Please design the wheel that a small motor pinion drives, at 4:1 reduction, on the rear end of a 9.96 mm shaft. The pinion has 16 teeth, module 1, profile shift +0.2, on a centre distance of 40. Its teeth reach from x = 8.5 to 17.5, counted forward from the shaft's end. A bush flange on the shaft's sleeve begins at x = 17.05, and the wheel may rest against it. From x = 0 to 8 another gear passes within 29 mm of the shaft's axis. The shaft has a 3 mm cross hole at x = 4.5. Peak torque is 3.75 Nm in both directions, in oil. We build 3,000 a year.

Four to one on 16 teeth means 64 teeth. Their shift is -0.2, which cancels the pinion's and keeps the centre distance at 40. The tip diameter is then 65.6.

That is too large for the rear zone, where the passing gear leaves a radius of only 29. So the teeth sit forward, from x = 9 to 17, and clear that gear by 1 mm. Behind them a hub of only 20 mm carries the cross pin. The front face ends 0.05 short of the bush flange.

At peak torque the teeth carry 3.75 / 0.032 = 117 N, which is light for a face 8 wide. 16MnCr5 hardened at the teeth is chosen for wear; the hub stays soft enough for its pin hole. The blank is turned from both ends and hobbed, and the bore is ground to 9.96 to match the shaft, so that the wheel runs true.

CAD program (build123d, mm):

```python
"""Inner wheel. Z runs forward along the shaft, whose rear end (x = 0) lies at Z = 124."""

import math
from typing import NamedTuple
from build123d import *

class Gear(NamedTuple):
    """thinned: this gear's share of the play in its mesh."""
    module: float
    teeth: int
    shift: float
    start: float
    end: float
    thinned: float = 0.01


class Round(NamedTuple):
    """A turned piece along Z: where it starts, then (diameter, end) steps outside and inside."""
    start: float
    outside: tuple
    inside: tuple = ()
    square_rim: bool = False


class Cut(NamedTuple):
    """A machined feature that opens toward way. A face lies at its places and clears depth above them; all others go depth down from there.
    kind: face, pocket, groove, seat (a bored fit), slot, spot, drill, ream, tap or fine tap.
    size: a diameter, (length, width, corner), a groove's two diameters, or a slot's (length, width, direction)."""
    kind: str
    size: object
    depth: float
    places: list
    way: tuple


FORE = (1, 0, 0)
LEFT = (0, 1, 0)
UP = (0, 0, 1)
PITCH = {3: 0.5, 4: 0.7, 5: 0.8, 6: 1, 8: 1.25, 10: 1.5, 12: 1.75, 16: 2, 20: 2.5}
FINE_PITCH = 1.5
SLIP = 0.04
LEAD_IN = 0.5
DRILL_POINT = 140
INNER_TEETH = Gear(1, 64, -0.2, 133, 141)
INNER_SEAT = 10 - SLIP  # the shaft's diameter; it runs in bushes of 10
INNER_WHEEL = Round(124, ((20, 133), (65.6, 141)), ((INNER_SEAT, 141),), True)
INNER_PIN = 128.5


def axis_at(point, way, across=None):
    """A frame whose Z runs along way."""
    return Plane(point, across or (LEFT if abs(way[0]) > 0.9 else FORE), way).location


def spun(profile, point=(0, 0, 0), way=UP):
    """A (radius, height) profile revolved about way."""
    with BuildPart() as solid:
        with BuildSketch(Plane.XZ):
            Polygon(*profile, align=None)
        revolve(axis=Axis.Z)
    return axis_at(point, way) * solid.part


def rod(diameter, start, end, point=(0, 0, 0), way=UP):
    return axis_at(point, way) * Solid.make_cylinder(diameter / 2, end - start, Plane.XY.offset(start))


def pad(size, high, top, way, draft=0, across=None):
    """A rounded rectangle (length, width, corner) at top, which widens by its draft over high below it."""
    grow = high * math.tan(math.radians(draft))
    with BuildPart() as solid:
        with BuildSketch():
            RectangleRounded(*size)
        if draft:
            with BuildSketch(Plane.XY.offset(-high)):
                RectangleRounded(size[0] + 2 * grow, size[1] + 2 * grow, size[2] + grow)
            loft(ruled=True)
        else:
            extrude(amount=-high)
    return axis_at(top, way, across) * solid.part


def pitch_of(cut):
    return FINE_PITCH if cut.kind == "fine tap" else PITCH[cut.size]


def cutter(cut):
    """What one cut takes away, with its place at the origin and its way along Z."""
    top, floor = (cut.depth, 0) if cut.kind == "face" else (0, -cut.depth)
    if cut.kind == "groove":
        return rod(cut.size[1], floor, top) - rod(cut.size[0], floor, top)
    if cut.kind == "slot":
        along = toward(axis_at((0, 0, 0), cut.way).inverse(), cut.size[2])
        with BuildPart() as slot:
            with BuildSketch():
                SlotOverall(*cut.size[:2], rotation=math.degrees(math.atan2(along.Y, along.X)))
            extrude(amount=floor)
        return slot.part
    if isinstance(cut.size, tuple):
        return pad(cut.size, cut.depth, (0, 0, top), UP)
    r, point = cut.size / 2, 1 / math.tan(math.radians(DRILL_POINT / 2))
    if cut.kind == "seat":
        return spun([(0, 0), (r + LEAD_IN, 0), (r, -LEAD_IN), (r, floor), (0, floor)])
    if cut.kind in ("drill", "ream"):
        return spun([(0, 0), (r, 0), (r, floor), (0, floor - r * point)])
    if cut.kind.endswith("tap"):
        core, end = r - pitch_of(cut) / 2, floor - 2 * pitch_of(cut)
        return spun([(0, 0), (r, 0), (r, floor), (core, floor), (core, end), (0, end - core * point)])
    return rod(cut.size, floor, top)


def machine(cuts):
    """Takes the cuts from the part that is being built."""
    tools = [axis_at(place, cut.way) * tool for cut in cuts for tool in [cutter(cut)] for place in cut.places]
    if tools:
        add(tools, mode=Mode.SUBTRACT, clean=False)


def half_section(piece):
    """The (radius, height) outline of a turned piece, each outside corner with a lead-in."""
    def steps(rows):
        starts = [piece.start, *(end for _, end in rows)]
        return [point for (d, end), start in zip(rows, starts) for point in ((d / 2, start), (d / 2, end))]

    corners = steps(piece.outside) + steps(piece.inside or ((0, piece.outside[-1][1]),))[::-1]
    outline = []
    for a, b, c in zip(corners[-1:] + corners, corners, corners[1:] + corners[:1]):
        convex = (b[0] - a[0]) * (c[1] - b[1]) > (b[1] - a[1]) * (c[0] - b[0])
        lead = min(LEAD_IN, 0.3 * math.dist(a, b), 0.3 * math.dist(b, c))
        if convex and b[0] > 0 and lead > 0.2 and not (piece.square_rim and b[0] == max(corners)[0]):
            outline += [tuple(u + (v - u) * lead / math.dist(b, other) for u, v in zip(b, other)) for other in (a, c)]
        else:
            outline.append(b)
    return outline


def half_gap(gear, radius):
    """Half the angle of the gap between two 20 degree involute teeth at a radius, in radians."""
    pressure, (module, teeth, shift, *_) = math.radians(20), gear
    roll = math.acos(min(module * teeth / 2 * math.cos(pressure) / radius, 1))
    tooth = (math.pi / 2 + 2 * shift * math.tan(pressure) - gear.thinned / module) / teeth
    return math.pi / teeth - tooth - (math.tan(pressure) - pressure) + (math.tan(roll) - roll)


def tooth_gaps(gear):
    """The ring of metal that the hob takes away; a gap lies on +X. The flanks are hobbed to size and run in, for want of a gear grinder."""
    m, pitch = gear.module, gear.module * (gear.teeth / 2 + gear.shift)
    radii = (pitch - 0.9 * m, pitch, pitch + 1.05 * m)
    flank = [(r, half_gap(gear, r)) for r in radii]
    root = (pitch - 1.25 * m, min(0.62 * flank[0][1], 0.36 * m / pitch))
    sides = [[Vector(r * math.cos(t := 2 * math.pi * k / gear.teeth + way * a), r * math.sin(t), gear.start) for r, a in (root, *flank)]
             for k in range(gear.teeth) for way in (-1, 1)]
    edges = []
    for down, up, following in zip(sides[::2], sides[1::2], sides[2::2] + sides[:1]):
        edges += [Edge.make_three_point_arc(*down[:0:-1]), Edge.make_line(down[1], down[0]), Edge.make_line(down[0], up[0]),
                  Edge.make_line(up[0], up[1]), Edge.make_three_point_arc(*up[1:]), Edge.make_line(up[3], following[3])]
    rim = Wire.make_circle(pitch + 3 * m, Plane.XY.offset(gear.start))
    return Solid.extrude(Face(rim, [Wire(edges)]), (0, 0, gear.end - gear.start))


def turned(piece, *gears, cuts=(), grooves=()):
    with BuildPart() as solid:
        with BuildSketch(Plane.XZ):
            Polygon(*half_section(piece), align=None)
        revolve(axis=Axis.Z)
        machine(cuts)
        for gaps in (*grooves, *map(tooth_gaps, gears)):
            add(gaps, mode=Mode.SUBTRACT, clean=False)
    return solid.part


def cross_hole(diameter, height, across):
    return Cut("ream", diameter, across + 1, [(across / 2, 0, height)], FORE)


INNER_WHEEL_CUTS = [cross_hole(3, INNER_PIN, 20)]


def toward(frame, way):
    return (frame * Pos(way)).position - frame.position


result = turned(INNER_WHEEL, INNER_TEETH, cuts=INNER_WHEEL_CUTS)
```
